A copper sample table sits on a copper heater block in our vacuum probe station. The table may be biased to 40 V while the block is earthed, yet up to 100 W of heat should cross between them with no more than 20 K lost. Design the layer that separates the two.

Both copper faces are lapped flat and 54 mm across. Four M3 screws on a 21.5 mm radius, 90° apart, pass through the stack and press it together with 280 N each. They are at the block's potential, with alumina bushes under their heads to insulate them from the table, and run through 4.7 mm holes in the table and 3.4 mm holes in the block.

The stack cycles between -160 and 450 °C, and the copper must be free to grow over your part without breaking it. A shield of 65 mm bore stands round the stage. Vacuum is 1e-4 mbar. We need 60 a year.

Few materials insulate at 450 °C and still conduct heat; alumina does both. A plate only 0.5 mm thick blocks 40 V easily. Taking 10 W/mK for hot alumina, 100 W costs 100 × 0.5 / (0.01 × 2290) = 2 K in the plate itself. That leaves 18 K for the two dry joints, so each must pass at least 100 / (0.00229 × 9) = 4,900 W/m²K. Lapped faces pressed together at only 0.5 MPa in vacuum may not reach that, so the 20 K is still unproven: measure the drop at 100 W on the first stack. If it is over, lay 0.1 mm graphite foil in both joints, cut to 54 mm with 6 mm holes for the screws. The foil conducts, and the upper one is at the table's potential, so none may show in the table's 4.7 mm holes when the bushes and screws go in: if it touched a screw, it would short the table to the block.

The disc is 55 mm across, so it stands 0.5 mm out all round and the copper edges do not face each other directly. Both faces are lapped, because any gap in vacuum adds resistance, and a plate that rocked on a high spot could crack under the 1,120 N of the screws.

Four 4.5 mm holes pass the M3 screws with 0.75 mm all round. Copper grows about 10 millionths per kelvin more than alumina, so on the way to 450 °C it moves 21.5 × 0.00001 × 430 = 0.09 mm at the screws. They never touch the ceramic if the disc is centred. Nothing but the clamping holds it in place, so its rim must show evenly all round the table before the screws are tightened.

The outline and holes are punched in soft tape before firing, which avoids drilling hard ceramic.

The part in CadQuery (millimetres):

```python
"""Table isolator. Passes heat but no current, so that the table can be biased while the heater block is earthed."""

import cadquery as cq

CLEAR = {2: 2.4, 2.5: 2.9, 3: 3.4, 4: 4.5, 6: 6.6}
ISOLATOR_D = 55
ISOLATOR_T = 0.5
TABLE_SCREW_R = 21.5

result = (
    cq.Workplane("XY")
    .circle(ISOLATOR_D / 2)
    .extrude(ISOLATOR_T)
    .faces(">Z")
    .workplane(origin=(0, 0, ISOLATOR_T))
    .polarArray(TABLE_SCREW_R, 45, 360, 4)
    .hole(CLEAR[4])
)
```
